Shaft for a direct-drive propeller motor on a crop sprayer, four per machine and 2,000 a year.

Set zero at the top face of the upper bearing, up positive. Two bearings with 12 mm bores and inner rings 17.1 mm across, and a spacer between them, form a stack from 0 down to −31. A retaining disc with a 5.5 mm hole must clamp that stack from below. Above, an aluminium rotor cap has a 12.00 mm bore from +3 to +9. The propeller hub sits on the cap's top face, centred by a 10 mm register that is 4 mm deep. A 4.5 mm hole runs up through the hub for a centre screw.

The propeller lifts with up to 130 N at up to 4,200 rpm. Its torque goes from cap to hub through other screws, not through this part. Runout shows up as vibration. Spray and rinsing water reach it.

With no drive torque to carry, the shaft is about accurate seats and clamping. I choose 420 stainless: it resists the spray and can be hardened. It is turned and tapped soft, hardened to 34 HRC, then ground on its three seats so that they run true to each other. The seats lie on both sides of the collar, so that grinding is done between centres, which would find only the sharp edge of the thread in a plain tapped hole. The mouths of both tapped holes therefore have a 60° countersink, 5 mm across on the M4 and 6 mm on the M5. That gives each centre a seat 0.5 mm wide all round, and takes the first 0.9 mm of the thread.

The 12 mm journal is 30.7 mm long. It ends 0.3 mm short of the bearing stack, so the retaining disc clamps the inner rings and not the shaft's end. A 16 mm collar, 3 mm high, separates the upper bearing from the cap.

The cap's seat is 12.03 mm, a press fit that centres it. It stops 0.5 mm below the cap's top, so the hub bears on the cap. A 9.96 mm spigot rises 3.5 mm into the hub's register.

Both ends are tapped 13 mm deep, M5 below for the disc and M4 above for the hub. The hub's screw clamps the cap down on the collar, so the lift doesn't rely on the press fit.

The model, in build123d:

```python
"""Motor shaft. The brief's zero, the top face of the upper bearing, is at z = 37 here; up is positive in both."""

import math
from build123d import *

EDGE = 0.5  # lead-in chamfer
PITCH = {3: 0.5, 4: 0.7, 5: 0.8, 8: 1.25}  # ISO coarse threads
CORE = {3: 2.5, 4: 3.3, 5: 4.2}
DRILL_POINT = 140
CENTRE_ANGLE, CENTRE_RIM = 60, 0.5  # the tapped holes' mouths hold the shaft between centres for grinding
BASE_TOP = 37
BEARING_Z = 6
BEARING_BORE = 12
BELL_Z = 40
BELL_TOP = 46
SHAFT_COLLAR_D, SHAFT_PRESS, SHAFT_SETBACK, SPIGOT_D, SPIGOT_H, SHAFT_TAP = 16, 0.03, 0.3, 10, 3.5, 13  # the press centres the bell, the centre screw clamps it


def tan(angle):
    return math.tan(math.radians(angle))


def lathed(profile, axis=Axis.Z):
    """A round body from its half section: (radius, z), or (x, radius) about the x axis."""
    with BuildPart() as body:
        with BuildSketch(Plane.XZ):
            Polygon(*profile, align=None)
        revolve(axis=axis)
    return body.part


def drill_depth(thread, depth):
    return depth + 3 * PITCH[thread]


def tapped(thread, depth):
    """A blind tapped hole, from z = 0 downward, with its core hole and the drill's point."""
    core, end = CORE[thread] / 2, drill_depth(thread, depth)
    return lathed([(0, 0), (thread / 2, 0), (thread / 2, -depth), (core, -depth), (core, -end), (0, -end - core / tan(DRILL_POINT / 2))])


def centre(thread):
    """The countersink in the mouth of a tapped hole, from z = 0 downward."""
    mouth = thread / 2 + CENTRE_RIM
    return lathed([(0, 0), (mouth, 0), (0, -mouth / tan(CENTRE_ANGLE / 2))])


SHAFT_BOTTOM, SHAFT_TOP = BEARING_Z + SHAFT_SETBACK, BELL_TOP + SPIGOT_H
JOURNAL_R, SHAFT_SEAT_R, SPIGOT_R = BEARING_BORE / 2, (BEARING_BORE + SHAFT_PRESS) / 2, SPIGOT_D / 2 - 0.02


def shaft_outside(stock=0):
    return [(JOURNAL_R - EDGE, SHAFT_BOTTOM), (JOURNAL_R + stock, SHAFT_BOTTOM + EDGE + stock), (JOURNAL_R + stock, BASE_TOP), (SHAFT_COLLAR_D / 2, BASE_TOP),
            (SHAFT_COLLAR_D / 2, BELL_Z),
            (SHAFT_SEAT_R + stock, BELL_Z), (SHAFT_SEAT_R + stock, BELL_TOP - 2 * EDGE - stock), (SHAFT_SEAT_R - EDGE, BELL_TOP - EDGE),
            (SPIGOT_R + stock, BELL_TOP - EDGE),
            (SPIGOT_R + stock, SHAFT_TOP - EDGE - stock), (SPIGOT_R - EDGE, SHAFT_TOP)]


with BuildPart() as shaft:
    add(lathed([(0, SHAFT_BOTTOM), *shaft_outside(), (0, SHAFT_TOP)]))
    with Locations((0, 0, SHAFT_TOP)):
        add(tapped(4, SHAFT_TAP), mode=Mode.SUBTRACT)
        add(centre(4), mode=Mode.SUBTRACT)
    with Locations(Pos(0, 0, SHAFT_BOTTOM) * Rot(180, 0, 0)):
        add(tapped(5, SHAFT_TAP), mode=Mode.SUBTRACT)
        add(centre(5), mode=Mode.SUBTRACT)

result = shaft.part
```
